Once per card, the factory plugs a programmer into a ten-way header: two columns of five at 2.54 mm pitch, for 0.64 mm square posts. Design the metal posts.

The board's back carries tracks here, so nothing may pass through it; the header is soldered in the same oven pass as the chips. An insulating base, 5.08 mm wide across the columns, holds the posts in 0.6 mm square seats. It spans 0.8 to 3.3 mm above the board. The programmer's plug needs at least 5 mm of post above the base, and nothing may stand higher than 14.47 mm. Joints must be visible from above for inspection. 20,000 headers a year.

With no holes allowed, every post ends in a flat foot on the board. The feet point outwards, away from the other column, and reach 3.7 mm from the header's middle. That is 1.16 mm beyond the base, so an inspector sees each joint from above.

The feet are 0.64 mm thick and pass under the base with 0.16 mm to spare. Along a column they are 1.9 mm apart, which keeps the solder separate.

The posts stand 9 mm above the board and leave 5.7 mm for the plug. A 0.2 mm chamfer at the top leads it on. In the 0.6 mm seats the 0.64 mm posts hold by 0.04 mm of interference, so the base keeps all ten in line while the solder melts.

Brass C260 with gold plating solders well and gives a clean contact. The header is bought complete.

The model, in FreeCAD:

```python
"""JTAG posts."""

import FreeCAD as App
import Part
from FreeCAD import Vector

PITCH = 2.54
POST = 0.64
POST_POINT = 0.2
JTAG_ROWS = 5
JTAG_H = 9
JTAG_REACH = 3.7

post = Part.makeBox(POST, POST, JTAG_H, Vector(PITCH / 2 - POST / 2, -POST / 2, 0))
top_edges = [e for e in post.Edges if e.CenterOfMass.z > JTAG_H - POST_POINT]
post = post.makeChamfer(POST_POINT, top_edges)
leg = Part.makeBox(JTAG_REACH - PITCH / 2, POST, POST, Vector(PITCH / 2, -POST / 2, 0))
pin = post.fuse(leg).removeSplitter()

pins = []
for i in range(JTAG_ROWS):
    y = (i - (JTAG_ROWS - 1) / 2) * PITCH
    right = pin.translated(Vector(0, y, 0))
    left = right.rotated(Vector(0, 0, 0), Vector(0, 0, 1), 180)
    pins += right.Solids + left.Solids

result = Part.makeCompound(pins)
Part.show(result)
```
